A heatsink's base has a soft copper rim, 78 x 113 mm and 1.6 mm thick, that four nuts pull down with 250 N each; this part backs the rim from below and is soldered to it. On top of the rim, 24 copper fins, 0.2 mm thick and 22.6 mm high, are soldered down within about 17 mm of the middle and run the full length. From the rim's centre, the M4 studs pass at ±28.8, ±48.75 mm. A copper pan hangs through the middle, 68 x 77 mm with a 1.6 mm root radius, and has a nose 24 mm wide reaching 47 mm forward. At the rear a tube 2.6 mm wide runs out at this part's height, then is cranked up into a gap in the rim, clear of this part by 48 mm; it ends at 52 mm. The processor's plane is 2.8 mm below the rim and must not be touched. Plastic pins of 2 mm come down by each stud, 5 mm outboard and 3.6 mm endward, and 4.6 mm inboard and 4.6 mm toward the middle; they are to be headed within this part. Wires of 1.5 mm swing 25 degrees outward through the ends at ±21.8 mm. A carrier needs the ends stepped back 1.5 mm beyond ±29.6 mm and two opposite corners chamfered 4.5 mm. We build 30,000 a year.

Stiffness in under 2.8 mm of height calls for steel. At 2.5 mm, S355 leaves 0.3 mm to the processor's plane. Each end carries 500 N at 9.1 mm from the pan's root, 4.6 N m. The window leaves 52 mm of section at the front, where the frame alone would see about 85 MPa against 355. Beside the pan it leaves only two rails of 3.9 mm, which alone would see about 570 MPa and yield, so the fins must carry the moment on: their 24 webs take 4.6 N m at about 11 MPa, which even soft copper bears. The end bars bring the load in to them past the wire notches, where 11.6 mm of width sees 250 N at 10 mm, about 210 MPa. Beside the pan's nose only 8.4 mm is left. If the outermost fins took all the load, it would see 250 N at 12 mm, about 340 MPa; if all 24 share it evenly, 250 N at 20 mm, about 570. S355 can yield there, so the steel must be changed to S700MC, which bears 700 MPa at the same thickness.

The window follows the pan 1.1 mm outside it to clear the root radius. A 4 mm slot takes the tube. Both end bars keep 8.4 mm of width at the middle and tie each pair of nuts together.

The outline, window and 4.6 mm stud holes are stamped. The pin holes are 2.2 mm, narrower than the plate is thick, so they are drilled. Countersinks 3.8 mm wide take the pins' heads flush. The wire notches flare from 6 mm at the back to 11 mm at the mouth for the swing. Nickel plating stops rust and takes solder.

CAD program (CadQuery, mm):

```python
"""Frame. Backs the soft rim under the nuts and ties each pair of them; the holders' pins are staked into its countersinks.

The origin is under the rim's centre, on the frame's lower face: the rim lies on z = 2.5, and the front is toward -y.
Only TUBE_Z counts from the rim's top."""

import cadquery as cq
from math import radians, tan

WIDTH, LENGTH = 78, 113
STUD_X, STUD_Y = 57.6 / 2, 97.5 / 2  # studs of the LGA4189 bolster plate
STUD_HOLE = 4.6  # leaves an M4 stud no more play than the nut can follow
SET_BACK, TONGUE_X, KEY_CHAMFER = 1.5, 29.6, 4.5  # seats of the LGA4189 carrier's clips
NOTCH_DEPTH, EDGE_R = 5.3, 0.6  # the wire's way down
SHEET = 0.8  # each of the two copper sheets that make up the rim
FRAME_T = 2.5
FRAME_NOTCH = 11, 6  # mouth and back, flared for the wire's swing
PAN_W, PAN_L, PAN_DEPTH, PAN_SLOPE = 68, 77, 2.9, 20  # 0.1 is later ground off the pan's floor, which then stands 0.3 proud of the frame
NOSE_W, NOSE_Y = 24, 47  # at the front; the fill tube takes its place at the rear
PAN_R, WAIST_R, DRAW_R = 5, 3, 2 * SHEET
TUBE_WALL = 0.25
TUBE_Y = 35.7
TUBE_SLOT = 4
TUBE_ROUND = 7.6
TUBE_TAPER = 1.2
PINCH_L = 1.5
PIVOT_X = -7
PINS = [(5, -3.6), (-4.6, 4.6)]
PIN_HOLE = 2.2
HEAD_D = 3.8
RIM_T = 2 * SHEET
NOTCH_X = STUD_X + PIVOT_X
PAN_TANGENT = tan(radians(45 - PAN_SLOPE / 2))
TUBE_Z = -(RIM_T + SHEET + PAN_DEPTH) / 2
PINCH_END = TUBE_ROUND + TUBE_TAPER + PINCH_L
TAIL_RISE = -SHEET - TUBE_Z
CORNERS = [(1, -1), (-1, -1), (-1, 1), (1, 1)]
STUDS = [(sx * STUD_X, sy * STUD_Y) for sx, sy in CORNERS]
PIN_HOLES = [(sx * (STUD_X + x), sy * (STUD_Y - y)) for sx, sy in CORNERS for x, y in PINS]


def rounded(corners):
    """A plate of the frame's thickness from corners (x, y, radius)."""
    plate = cq.Workplane("XY").polyline([(x, y) for x, y, _ in corners]).close().extrude(FRAME_T)
    for x, y, radius in corners:
        plate = plate.edges(cq.selectors.NearestToPointSelector((x, y, FRAME_T / 2))).fillet(radius)
    return plate


def base_corners(mouth, back):
    """The base's outline: four wire notches, four corners set back and two of them chamfered."""
    side = [(NOTCH_X - mouth / 2, 0), (NOTCH_X - back / 2, NOTCH_DEPTH), (NOTCH_X + back / 2, NOTCH_DEPTH),
            (NOTCH_X + mouth / 2, 0), (TONGUE_X, 0), (TONGUE_X, SET_BACK)]
    key = [(-WIDTH / 2, SET_BACK + KEY_CHAMFER), (KEY_CHAMFER - WIDTH / 2, SET_BACK)]
    end = key + [(-x, depth) for x, depth in reversed(side)] + side + [(WIDTH / 2, SET_BACK)]
    return [(way * x, way * (depth - LENGTH / 2), EDGE_R) for way in (1, -1) for x, depth in end]


def pan_corners(grow):
    """The pan clears the four corners."""
    x, y, nose = PAN_W / 2 + grow, PAN_L / 2 + grow, NOSE_W / 2 + grow
    outside, inside = PAN_R + grow, WAIST_R - grow
    right = [(nose, -NOSE_Y - grow, outside), (nose, -y, inside), (x, -y, outside), (x, y, outside)]
    return right + [(-x, y, r) for x, y, r in reversed(right)]


def window_corners():
    """The frame's window clears the pan's root radius, and has a slot for the fill tube."""
    pan, end = pan_corners(DRAW_R * PAN_TANGENT), TUBE_Y + PINCH_END + TAIL_RISE + TUBE_WALL
    edge = pan[3][1]
    slot = [(x * TUBE_SLOT / 2, y, FRAME_T / 2) for x, y in ((1, edge), (1, end), (-1, end), (-1, edge))]
    return pan[:4] + slot + pan[4:]


frame = (
    rounded(base_corners(*FRAME_NOTCH))
    .cut(rounded(window_corners()))
    .faces(">Z").workplane(origin=(0, 0, 0))
    .pushPoints(STUDS).hole(STUD_HOLE)
    .faces("<Z").workplane(origin=(0, 0, 0))
    .pushPoints(PIN_HOLES).cskHole(PIN_HOLE, HEAD_D, 90)
)

result = frame
```
